- The removable lid of a hull, kept dry inside in rain and spray. 100 a year.
- Datum: the hull's front face, its middle, and the top of the lip round its opening.
- Hull: 270 mm to each side, rear face at 1,440. A sloped nose ends at 56.
- Rests on M6 screw bosses 3.5 mm above the lip, with a foam seal between: 248 to each side at 80, 526, 972 and 1,418 back, and in the middle at 80 and 1,418.
- Four equipment bosses, 18 mm across, come through it 200 to each side at 615 and 1,065 back. Their tops are 7.5 up and must stand proud. A foam ring round each, 30 mm across, seals against the lid's underside.
- Two lengthwise ribs underneath, 55 to each side, help it bear 200 kg set down in the middle. They are 40 x 25 x 2 tubes, welded to it from 595 to 1,085 back, and their ends lie on two cross bearers in the hull.
- Tracks begin 292 to each side. Rear fittings reach to 40 below the lip.

Water must run off outside the seal, so the lid overhangs the hull and turns down. Three 35 mm skirts are folded along the sides and rear, 2 mm clear of the hull. They end 28.5 mm below the lip, above the rear fittings, and their outer faces stay 17 mm from the tracks. The front has no skirt: the sheet starts at 58 mm, just behind the nose.

I use 3 mm S235, laser-cut and folded. Its top lies 6.5 mm above the lip, so the equipment bosses stand 1 mm proud and bolted loads never touch it. They pass through 20 mm holes. The heads of the lid's own screws rise 5.6 mm above the bosses, so a flat load that is wider than 480 mm, or long enough to reach a middle screw at 80 or 1,418 back, needs 8 mm spacers on the bosses.

The ribs carry what is set on the middle, so there the sheet only spans between them and the hull. Ahead of the ribs and behind them it spans the whole opening, so heavy things must be set down over the ribs. It weighs about 20 kg, or 22 with its ribs, which two people lift off easily. The skirts stop short of each other at the rear corners, so the folds don't collide.

CAD program (FreeCAD, mm):

```python
"""Deck. x runs across, y rearward from the hull's front face; z = 0 is the sheet's underside, 3.5 above the lip."""

import math
import FreeCAD as App
import Part
from FreeCAD import Vector

SIDES = (-1, 1)
SHEET = 3
BEND_R = 3  # inside, on all folds
FOLD = SHEET + BEND_R
CLEAR = {3: 3.4, 4: 4.5, 5: 5.5, 6: 6.6, 8: 9, 10: 11, 12: 13.5}
HULL_W = 540
HULL_L = 1440
HULL_X = HULL_W / 2
DECK_X, DECK_FRONT, SKIRT = 275, 58, 35
DECK_REAR = HULL_L + DECK_X - HULL_X
DECK_BOLT_X, DECK_BOLT_Y = 248, [80 + 446 * k for k in range(4)]
DECK_BOLTS = [(s * DECK_BOLT_X, y) for s in SIDES for y in DECK_BOLT_Y] + [(0, DECK_BOLT_Y[0]), (0, DECK_BOLT_Y[-1])]
PAYLOAD_X, BEARER_Y = 200, (615, 1065)  # four M10 for the buyer's equipment
PAYLOAD_POINTS = [(s * PAYLOAD_X, y) for y in BEARER_Y for s in SIDES]
PAYLOAD_HOLE = 20


def fold_section(start, end, height):
    """The section of a flange that is folded square off a sheet's edge; the sheet lies to the left of start to end."""
    along = (end - start).normalize()
    outward = Vector(along.y, -along.x, 0)

    def point(out, z):
        return start + outward * out + Vector(0, 0, z)

    def bend(radius):
        mid = radius * math.sqrt(0.5)
        return Part.Arc(point(0, radius - BEND_R), point(mid, mid - BEND_R), point(radius, -BEND_R)).toShape()

    leg = Part.makePolygon([
        point(FOLD, -BEND_R),
        point(FOLD, SHEET - height),
        point(BEND_R, SHEET - height),
        point(BEND_R, -BEND_R),
    ])
    root = Part.makeLine(point(0, 0), point(0, SHEET))
    return Part.Face(Part.Wire([bend(FOLD)] + leg.Edges + [bend(BEND_R), root]))


x, rear = DECK_X - FOLD, DECK_REAR - FOLD
sheet = Part.makeBox(2 * x, rear - DECK_FRONT, SHEET, Vector(-x, DECK_FRONT, 0))
holes = [Part.makeCylinder(CLEAR[6] / 2, SHEET, Vector(*p, 0)) for p in DECK_BOLTS]
holes += [Part.makeCylinder(PAYLOAD_HOLE / 2, SHEET, Vector(*p, 0)) for p in PAYLOAD_POINTS]

folds = [
    (Vector(x, DECK_FRONT, 0), Vector(x, rear - SHEET, 0)),
    (Vector(-x, rear - SHEET, 0), Vector(-x, DECK_FRONT, 0)),
    (Vector(x - SHEET, rear, 0), Vector(SHEET - x, rear, 0)),
]
flanges = [fold_section(start, end, SKIRT).extrude(end - start) for start, end in folds]
deck = sheet.cut(holes).multiFuse(flanges).removeSplitter()

result = deck
Part.show(result)
```
